A sealed battery cell keeps its electrodes and liquid electrolyte in a metal case. This part is the wall of that case, open at both ends.
- Outside 173.4 × 71.5 mm with 4 mm corner radii, flush with floor and lid.
- Its ends sit on flat ledges of floor and lid, 200.65 mm apart. Both have centring steps that will be fitted to the bore, and both are laser welded from the side.
- The contents, 170.5 × 68.2 mm with 2.5 mm corners, slide in from above.
- End plates press on the two broad faces with up to 7 kN.
- It must hold gas at 0.8 MPa once; a vent opens by then. Bulging is allowed, leaking is not.
- A glued film covers the outside.
- Organic electrolyte inside, −20 to 55 °C.
- 10 million a year.

The wall has to be thin enough for the contents and thick enough to weld and to hold 0.8 MPa. I choose 0.8 mm of aluminium 3003-H14, which is light, bends well and welds well. The bore becomes 171.8 × 69.9 mm and leaves the contents at least 0.6 mm a side.

If the end plates gave no support, the narrow sides would carry 0.8 × 171.8 / (2 × 0.8) = 86 MPa. Weld-softened 3003 breaks at roughly 110 MPa. That margin is small and leaves out bending, so burst tests must confirm it.

The tube is folded from strip in a progressive die and closed by one laser-welded butt seam. The seam runs up the middle of a narrow side, away from the end plates, and is rolled flush so that the film lies flat. The section is the same over the whole height, and both ends are cut square to sit on their ledges.

The model, in build123d:

```python
"""Can. Its butt seam runs up the middle of a narrow side, and is welded through and rolled flush."""

from build123d import *

WIDTH, DEPTH, HEIGHT = 173.7, 71.7, 204.6
EDGE = 0.2
FILM, SHEET = 0.1, 0.3
CAN_W, CAN_D, CAN_R = WIDTH - 3 * FILM, DEPTH - 2 * FILM, 4
CAN_Z = SHEET + FILM
CASE_H = HEIGHT - 2 * CAN_Z
WALL, FLOOR_T = 0.8, 1.5
FLOOR_STEP = 0.45
TUBE_Z = CAN_Z + FLOOR_T - FLOOR_STEP
LID_T = 3
LID_TOP = CAN_Z + CASE_H
LID_Z = LID_TOP - LID_T
STEP_H = 0.9
CAN_H = LID_Z + STEP_H - TUBE_Z


def can_outline(inset=0):
    with BuildSketch() as outline:
        RectangleRounded(CAN_W - 2 * inset, CAN_D - 2 * inset, max(CAN_R - inset, EDGE))
    return outline.sketch


with BuildPart() as can:
    with BuildSketch():
        add(can_outline())
        add(can_outline(WALL), mode=Mode.SUBTRACT)
    extrude(amount=CAN_H)

result = can.part
```
